A rover's gripper has two fingers that slide toward each other on a pair of these rods, outdoors and without grease, so two are needed a year. Each rod ends in reamed 10 mm seats, 11 mm deep, in two nylon blocks whose facing sides are 194 mm apart, and every finger rides on it with two PTFE-lined bushes of 10 mm bore, 24 mm between their middles. The pads press 128 mm in front of the rods, so at full grip each finger twists each rod with a couple of 17 N m, the two fingers in opposite senses and up to 160 mm apart.

The opposite couples leave a constant 17 N m in the rod between the fingers. On a 10 mm rod that is about 175 MPa. Mild steel would leave little for a blow on a fingertip, so the rod is 42CrMo4, sold quenched and tempered.

Stiffness is the weaker side. With the fingers 160 mm apart the rod bends enough to let each pad back off by about 1.7 mm, which a gripper tolerates.

The rod is finished to 9.96 mm, so it runs freely in the dry bushes and slides into its seats by hand. A length of 215.6 mm leaves 0.4 mm between the two seat floors. The blocks trap it, and it needs no thread, groove or screw. Chamfers of 0.5 mm lead it through the bushes without scraping their lining. Bright bar is faced, chamfered and ground. Left bare, the steel would rust outdoors without grease, and the rust would wear away the bushes' lining. So the rod gets hard chrome 0.02 mm thick: ground to 9.92 mm, plated and polished, it comes to its finished 9.96 mm. Steel this strong can take up hydrogen in the bath and turn brittle, so the plater bakes the rod at about 200 °C straight after plating.

The part in CadQuery (millimetres):

```python
"""Guide rod."""

import cadquery as cq

LEAD_IN = 0.5  # chamfer on shaft ends and seats
RUN = 0.04  # off a shaft that runs or slides
BEAM_Y = 112
BLOCK_T = 15
GUIDE_D = 10
GUIDE_SEAT = 11

BLOCK_Y = BEAM_Y - BLOCK_T
GUIDE_L = 2 * (BLOCK_Y + GUIDE_SEAT - 0.2)

rod = (
    cq.Workplane("XY", origin=(0, 0, -GUIDE_L / 2))
    .circle((GUIDE_D - RUN) / 2)  # finished size, with hard chrome 0.02 thick
    .extrude(GUIDE_L)
    .faces("<Z or >Z")
    .edges()
    .chamfer(LEAD_IN)
)

result = rod
```
